This is the body of a small lathe tool holder; we need 500 a year. Datum: the height stud's axis at the top face. The stud, an M3 set screw, enters 4 mm and tightens on its thread's end. The tool's centreline runs 5.9 mm in front of it. Two M3 × 8 pan-head screws on that line, 7 mm left and right, clamp 3 to 6 mm round or 6 mm square shanks with up to 1,700 N each; the square shank's underside is 9.9 mm down. Behind, the post's upright seating plane passes 4.6 mm from the datum, slanted 30° to the tool and farthest from it at the left. Its dovetail, corners R0.8, needs a groove with 60° flanks, 12 mm wide at 2.5 mm depth, centred 0.5 mm left of the datum. Cutting adds 200 N at one screw. The post is hard; exchanges are daily.

Clamping settles the material. Behind the tool slot the wall thins to 2.3 mm at the right-hand end. Counting a 10 mm width at that thickness, 1,700 N gives about 890 MPa and the cut up to 100 more, so I take 42CrMo4 hardened to about 44 HRC. That also suits the hard post.

At 500 a year the body is milled from a block, with slot and dovetail running right through for the cutters. Only the seating flats are ground after hardening.

The slot is 6.2 mm high for the 6 mm shank. A 120° V, 3.2 mm wide, lines up round shanks and leaves lands for the square one. The 3.7 mm jaw above gives each screw 3.1 mm of thread.

The dovetail's R0.75 roots clear the post's corners. The stud's hole is drilled 1.5 mm deeper than its thread, as room for the tap. That thread leaves only 0.6 mm to the dovetail's floor, the wall to watch in hardening.

CAD program (FreeCAD, mm):

```python
"""Body. The front face is y = 0, the underside z = 0; the datum on the stud's axis is at (0, 8.8, 14)."""

import FreeCAD as App
import Part
from FreeCAD import Vector
from math import radians, tan

THREAD, PITCH = 3, 0.5  # M3 throughout
TAP_DRILL = THREAD - PITCH
THREAD_MOUTH = 3.2  # mouth of the tapped holes
TAP_ROOM = 3 * PITCH  # blind holes are drilled so much deeper than their thread
LENGTH, HEIGHT = 20, 14
CORNER_CHAMFER, RIM_CHAMFER, GROOVE_CHAMFER = 0.7, 0.5, 0.3
LEDGE, SLOT_HEIGHT, SLOT_DEPTH = 4.1, 6.2, 6
THICKEST_SHANK = 6
VEE_WIDTH, VEE_SLOPE = 3.2, 30  # seat for round shanks; square ones under 5 are centred over it
VEE_DEPTH = VEE_WIDTH / 2 * tan(radians(VEE_SLOPE))
LEDGE_FILLET = 0.2
ROOT_FILLET = 0.5  # under the jaw and at the bottom of the V
RUNOUT_DEPTH = 0.6  # counterbore for the unthreaded neck of a clamping screw
TOOL_Y = SLOT_DEPTH - THICKEST_SHANK / 2 - 0.1  # the thickest round shank clears the back wall
SCREW_SPACING = 14
SCREW_PLACES = [(side * SCREW_SPACING / 2, TOOL_Y) for side in (-1, 1)]
STUD_Y = 8.8
BACK_ANGLE = 30
BACK = App.Placement(Vector(0, STUD_Y, 0), App.Rotation(Vector(0, 0, 1), -BACK_ANGLE))
SEAT = 4.6  # to the flats that seat on the post
HEEL = 11.2  # to the left end of the back
DOVETAIL_WIDTH, DOVETAIL_DEPTH, DOVETAIL_ANGLE = 12, 2.5, 60  # width at the floor
DOVETAIL = BACK * App.Placement(Vector(-0.5, 0, 0), App.Rotation())  # toward the thick end of the wedge
DOVETAIL_FILLET = 0.75  # at both roots, round the blunt corners of the post
HOOK_LAND = 0.3  # blunt tips of the hooks
FLOOR = SEAT - DOVETAIL_DEPTH
DOVETAIL_MOUTH = DOVETAIL_WIDTH - 2 * (DOVETAIL_DEPTH - HOOK_LAND) / tan(radians(DOVETAIL_ANGLE))
STUD_SUNK = 4
STUD_THREAD_DEPTH = STUD_SUNK + 1.5 * PITCH  # the stud seats in the run-out of the tap


def body_outline():
    """The wedge seen from above, before the dovetail is cut."""
    heel = BACK.multVec(Vector(-HEEL, SEAT, 0))
    slope = tan(radians(BACK_ANGLE))
    points = [
        # the front corners and the heel are chamfered
        Vector(-LENGTH / 2, CORNER_CHAMFER, 0),
        Vector(-LENGTH / 2 + CORNER_CHAMFER, 0, 0),
        Vector(LENGTH / 2 - CORNER_CHAMFER, 0, 0),
        Vector(LENGTH / 2, CORNER_CHAMFER, 0),
        Vector(LENGTH / 2, heel.y - (LENGTH / 2 - heel.x) * slope, 0),
        BACK.multVec(Vector(-HEEL + CORNER_CHAMFER, SEAT, 0)),
        BACK.multVec(Vector(-HEEL, SEAT - CORNER_CHAMFER, 0)),
        Vector(-LENGTH / 2, heel.y - (LENGTH / 2 + heel.x) / slope, 0),
    ]
    return Part.Face(Part.makePolygon(points + points[:1]))


def dovetail_outline():
    """The dovetail seen from above; its mouth runs out past the seating flats."""
    half = [(DOVETAIL_WIDTH / 2, FLOOR), (DOVETAIL_MOUTH / 2, SEAT - HOOK_LAND),
            (DOVETAIL_MOUTH / 2, SEAT + RIM_CHAMFER)]
    points = [*half, *[(-x, y) for x, y in reversed(half)], half[0]]
    return Part.Face(Part.makePolygon([Vector(x, y, 0) for x, y in points]))


def slot_outline():
    """The tool slot with its V-groove, as (y, z)."""
    points = [
        (0, LEDGE),
        (TOOL_Y - VEE_WIDTH / 2, LEDGE),
        (TOOL_Y, LEDGE - VEE_DEPTH),
        (TOOL_Y + VEE_WIDTH / 2, LEDGE),
        (SLOT_DEPTH, LEDGE),
        (SLOT_DEPTH, LEDGE + SLOT_HEIGHT),
        (0, LEDGE + SLOT_HEIGHT),
        (0, LEDGE),
    ]
    return Part.Face(Part.makePolygon([Vector(-LENGTH, y, z) for y, z in points]))


def edges_at(shape, *centres):
    """The edges whose midpoints are given."""
    return [e for e in shape.Edges
            if any(e.CenterOfMass.distanceToPoint(c) < 0.001 for c in centres)]


wedge = body_outline().extrude(Vector(0, 0, HEIGHT))
rims = [e for e in wedge.Edges if abs(e.CenterOfMass.z - HEIGHT / 2) > 1]
wedge = wedge.makeChamfer(RIM_CHAMFER, rims)

slot = slot_outline().extrude(Vector(2 * LENGTH, 0, 0))
slot = slot.makeFillet(LEDGE_FILLET, edges_at(slot, Vector(0, SLOT_DEPTH, LEDGE)))
slot = slot.makeFillet(ROOT_FILLET, edges_at(
    slot,
    Vector(0, TOOL_Y, LEDGE - VEE_DEPTH),
    Vector(0, SLOT_DEPTH, LEDGE + SLOT_HEIGHT),
))

dovetail = dovetail_outline().extrude(Vector(0, 0, HEIGHT))
dovetail = dovetail.makeFillet(DOVETAIL_FILLET, edges_at(
    dovetail,
    Vector(-DOVETAIL_WIDTH / 2, FLOOR, HEIGHT / 2),
    Vector(DOVETAIL_WIDTH / 2, FLOOR, HEIGHT / 2),
))
dovetail.Placement = DOVETAIL

body = Part.makeBox(LENGTH, LENGTH, HEIGHT, Vector(-LENGTH / 2, 0, 0)).cut(slot)
# both ends of the slot
slot_ends = [
    e for e in body.Edges
    if abs(e.CenterOfMass.x) > LENGTH / 2 - 0.01
    and 0.01 < e.CenterOfMass.y < SLOT_DEPTH + 1
    and 1 < e.CenterOfMass.z < HEIGHT - 1
]
body = body.makeChamfer(GROOVE_CHAMFER, slot_ends).cut(dovetail)
# both ends of the dovetail
dovetail_ends = [
    e for e in body.Edges
    if abs(e.CenterOfMass.x) < LENGTH / 2 - 1
    and 1 < e.CenterOfMass.y < LENGTH - 1
    and abs(e.CenterOfMass.z - HEIGHT / 2) > HEIGHT / 2 - 0.01
]
body = body.makeChamfer(GROOVE_CHAMFER, dovetail_ends).common(wedge)

holes = []
for x, y in SCREW_PLACES:
    bottom = LEDGE + SLOT_HEIGHT / 2  # well inside the slot
    holes.append(Part.makeCylinder(THREAD / 2, HEIGHT - bottom, Vector(x, y, bottom)))
    holes.append(Part.makeCylinder(THREAD_MOUTH / 2, RUNOUT_DEPTH, Vector(x, y, HEIGHT - RUNOUT_DEPTH)))

stud_drill_depth = STUD_THREAD_DEPTH + TAP_ROOM
holes += [
    Part.makeCone(0, THREAD_MOUTH / 2, THREAD_MOUTH / 2, Vector(0, STUD_Y, HEIGHT - THREAD_MOUTH / 2)),
    Part.makeCylinder(THREAD / 2, STUD_THREAD_DEPTH, Vector(0, STUD_Y, HEIGHT - STUD_THREAD_DEPTH)),
    Part.makeCylinder(TAP_DRILL / 2, stud_drill_depth, Vector(0, STUD_Y, HEIGHT - stud_drill_depth)),
]
for hole in holes:
    body = body.cut(hole)

result = body.removeSplitter()
Part.show(result)
```
